Two of these, turned end for end under a carriage, hold the ends of a 50 mm AT10 belt and are drawn together by two M6 x 150 screws to tension it to 4,700 N; each then holds up to 9,300 N, and 800 are made a year. Taking the level of the lands between the belt's teeth and the part's mid-length as datum, the screws lie 9 mm below at y = ±22.5, and the gap between the pair varies from 20 to 8 mm. A cover 132 mm long presses the belt down with M4 screws at x = -55, -20, 15 and 55, y = ±30, its legs standing 51 mm apart and reaching 2 mm below datum. Guide blocks leave 72 mm of width, and in use the beam's top lies 25.2 mm below datum; during fitting the part must stand on it unaided, 1.5 mm lower.

The belt's teeth run across the part, so a toothed profile in 6061-T6, sawn into 70 mm slices, brings every groove with it. Milling, drilling and tapping follow in three set-ups.

Thirteen teeth fill the cover's length. Alone they would carry 9,300 / 13 = 715 N each, which is much for polyurethane, so friction from the cover must share it; a pull test has to confirm this. The grooves have 0.1 mm of play a side.

The toothed strip is 50.5 mm wide. Beside it, ledges 3 mm deep stay 1 mm clear of the cover's legs, so the cover presses on the belt alone.

Each clamp has one through hole with a sunk head seat and one M6 thread 20 mm deep. Turned end for end, each takes the other's screw, and no anchor block is needed. At the widest gap 6 mm of thread engages, at the narrowest 18 mm.

Two feet, part of the profile, reach 23.7 mm below the lands.

The part in CadQuery (millimetres):

```python
"""Belt clamp. The belt leaves toward +x. One tension screw passes through it, and the other clamp's screws into it."""

import math
import cadquery as cq

TAP_DRILL = {4: 3.3, 5: 4.2, 6: 5.0, 8: 6.8}
CLEARANCE = {3: 3.4, 4: 4.5, 5: 5.5, 6: 6.6, 8: 9.0}
COUNTERBORE = {3: 6.0, 4: 7.5, 5: 10.0, 6: 10.5, 8: 14.0}
DRILL_POINT = 140
DRILL_PAST = 3  # a blind hole is drilled so far past its thread
BEAM_H = 90
AXIS_Z = 73
BELT_W = 50
BELT_PITCH = 10
TOOTH_H, TOOTH_ROOT, TOOTH_ANGLE = 2.5, 7.3, 50
PULLEY_D = 84.1
GROOVE_DEPTH = 2.35
FLOOR_R = PULLEY_D / 2 - GROOVE_DEPTH
BELT_R = FLOOR_R + TOOTH_H  # to the lands between the belt's teeth
LOCK_Y = 30
CLAMP_W, CLAMP_H = 70, 15.5
CLAMP_TEETH, CLAMP_END, CLAMP_PLAY, CLAMP_R = 13, 1, 0.1, 0.5
CLAMP_L = CLAMP_TEETH * BELT_PITCH + 2 * CLAMP_END
CLAMP_Z = AXIS_Z + BELT_R
FOOT_X, FOOT_W, FOOT_LIFT = 35, 5, 1.5  # a clamp stands on the beam during fitting, and in use its feet are this far above it
TOOTHED_W = BELT_W + 0.5
LEDGE_DROP = 3
COVER_SCREW_X = (-55, -20, 15, 55)
TENSION_Y, TENSION_DROP, TENSION_SINK = 22.5, 9, 8
TENSION_THREAD, TENSION_BORE = 20, 8  # M6 for the other clamp's screw; the inner half of the through hole
SIDES = (-1, 1)


def point_length(diameter, angle=DRILL_POINT):
    return diameter / 2 / math.tan(math.radians(angle / 2))


def tapped_hole(size, depth):
    """A tapped hole down from z = 0, with the rest of its pilot hole and the drill's point."""
    r, pilot, floor = size / 2, TAP_DRILL[size], depth + DRILL_PAST
    return (
        cq.Workplane("XZ")
        .polyline([(0, 0), (0, -floor - point_length(pilot)), (pilot / 2, -floor), (pilot / 2, -depth), (r, -depth), (r, 0)])
        .close()
        .revolve(360, (0, 0, 0), (0, 1, 0))
    )


COVER_SCREWS = [(x, s * LOCK_Y) for x in COVER_SCREW_X for s in SIDES]
FOOT_DROP = CLAMP_Z - BEAM_H - FOOT_LIFT


def clamp_outline():
    """The toothed profile on its two feet, with its ridges on y = 0."""
    root = TOOTH_ROOT / 2 + CLAMP_PLAY
    tip = root - TOOTH_H * math.tan(math.radians(TOOTH_ANGLE / 2))
    points = [(-CLAMP_L / 2, -CLAMP_H), (-CLAMP_L / 2, 0)]
    for i in range(CLAMP_TEETH):
        x = (i - (CLAMP_TEETH - 1) / 2) * BELT_PITCH
        points += [(x - root, 0), (x - tip, -TOOTH_H), (x + tip, -TOOTH_H), (x + root, 0)]
    points += [(CLAMP_L / 2, 0), (CLAMP_L / 2, -CLAMP_H)]
    for x in (FOOT_X, -FOOT_X):
        right, left = x + FOOT_W / 2, x - FOOT_W / 2
        points += [(right, -CLAMP_H), (right, -FOOT_DROP), (left, -FOOT_DROP), (left, -CLAMP_H)]
    return points


ledges = (
    cq.Workplane("XY")
    .pushPoints([(0, s * CLAMP_W / 2) for s in SIDES])
    .rect(CLAMP_L, CLAMP_W - TOOTHED_W)
    .extrude(-LEDGE_DROP)
)
tension_bore = (
    cq.Workplane("YZ", origin=(-CLAMP_L / 2, TENSION_Y, -TENSION_DROP))
    .circle(TENSION_BORE / 2)
    .extrude(CLAMP_L / 2)
)
tension_thread = (
    tapped_hole(6, TENSION_THREAD)
    .rotate((0, 0, 0), (0, 1, 0), -90)
    .translate((-CLAMP_L / 2, -TENSION_Y, -TENSION_DROP))
)

clamp = (
    cq.Workplane("XZ")
    .polyline(clamp_outline())
    .close()
    .extrude(CLAMP_W / 2, both=True)
    .edges("|Y")
    .fillet(CLAMP_R)
    .cut(ledges)
    .copyWorkplane(cq.Workplane("XY"))
    .pushPoints(COVER_SCREWS)
    .hole(4)
    .copyWorkplane(cq.Workplane("YZ", origin=(CLAMP_L / 2, 0, 0)))
    .pushPoints([(TENSION_Y, -TENSION_DROP)])
    .cboreHole(CLEARANCE[6], COUNTERBORE[6], TENSION_SINK)
    .cut(tension_bore)
    .cut(tension_thread)
)

result = clamp
```
